Two diode chips in a rectifier return their current to one negative conductor, and this part joins all three. The lands lie on one line: metal plates 11.5 mm square on the chips at x = ±36.5 mm, and a copper island, 1.05 mm lower, at x = 17. Each chip carries 141 A RMS. From x = -25.5 to 0 the line crosses copper at up to 1,600 V from this part, level with the island; pass at least 4 mm above it. Other live strips run alongside, their faces 8 mm from the line on one side and 10.5 mm on the other, and need a gap of 2 mm. Soft gel covers the part, which may rise 7 mm above the island. It cycles between -40 and 110 °C. Plan for 50,000 a year.

One strip with three feet does the work of two separate links, and is placed in the soldering jig in one move. It is copper, 11 x 1 mm: 141 A over 11 mm² is 13 A/mm² in each arm. The width leaves 2.5 mm to the nearer live strip.

The outer feet stand 1.05 mm above the middle one, to meet the plates on the chips. Between feet the strip arches with its underside 5.2 mm above the island, which clears the copper it crosses. The legs at each foot give the long arm some freedom to expand.

The middle foot is flat over 7 mm, since it turns up at both ends; the outer feet have about 8.5 mm. A progressive die forms it, with inner bend radii of 1 mm.

CAD program (CadQuery, mm):

```python
"""Double jumper. From the anodes of the chips on both AC islands to the minus island."""

import cadquery as cq

AC_TILE_X = 36.5
CHIP_T = 0.35
BUFFER_T = 0.5
SOLDER_T = 0.1  # drawn only on the chips' two faces; the layers under the feet are left out
CHIP_H = CHIP_T + 2 * SOLDER_T
ANODE_H = CHIP_H + BUFFER_T  # the step between a jumper's feet, each of which stands on one more layer
JUMPER_W, JUMPER_T, JUMPER_R, JUMPER_H, JUMPER_FOOT = 11, 1, 1, 5.7, 10
MINUS_FOOT_X = 17
FOOT_MID, ANODE_MID = JUMPER_T / 2, ANODE_H + JUMPER_T / 2
DOUBLE_FEET = [(-AC_TILE_X, ANODE_MID), (MINUS_FOOT_X, FOOT_MID), (AC_TILE_X, ANODE_MID)]


def jumper_path(feet, side):
    """A strip that comes down on each foot and arches between them.

    The line runs at the height side above the strip's middle.
    """
    path = []
    for x, z in feet:
        left, right = x - JUMPER_FOOT / 2 + side, x + JUMPER_FOOT / 2 - side
        path += [(left, JUMPER_H + side), (left, z + side), (right, z + side), (right, JUMPER_H + side)]
    start = (path[1][0] - side, path[1][1])
    end = (path[-2][0] + side, path[-2][1])
    return [start] + path[2:-2] + [end]


width = JUMPER_W
thickness = JUMPER_T
radius = JUMPER_R


def block_under(side):
    """All that lies under one face of the strip, with its bends rounded."""
    path = jumper_path(DOUBLE_FEET, side)
    x_min, x_max = path[0][0], path[-1][0]
    middle_radius = radius + thickness / 2
    return (
        cq.Workplane("XZ")
        .polyline(path + [(x_max, -thickness), (x_min, -thickness)])
        .close()
        .extrude(width / 2, both=True)
        # bends at the feet
        .edges("|Y")
        .filter(lambda e: x_min + 1 < e.Center().x < x_max - 1 and e.Center().z < JUMPER_H - thickness)
        .fillet(middle_radius - side)
        # bends at the top of the arches
        .edges("|Y")
        .edges(">Z")
        .fillet(middle_radius + side)
    )


result = block_under(thickness / 2).cut(block_under(-thickness / 2))
```
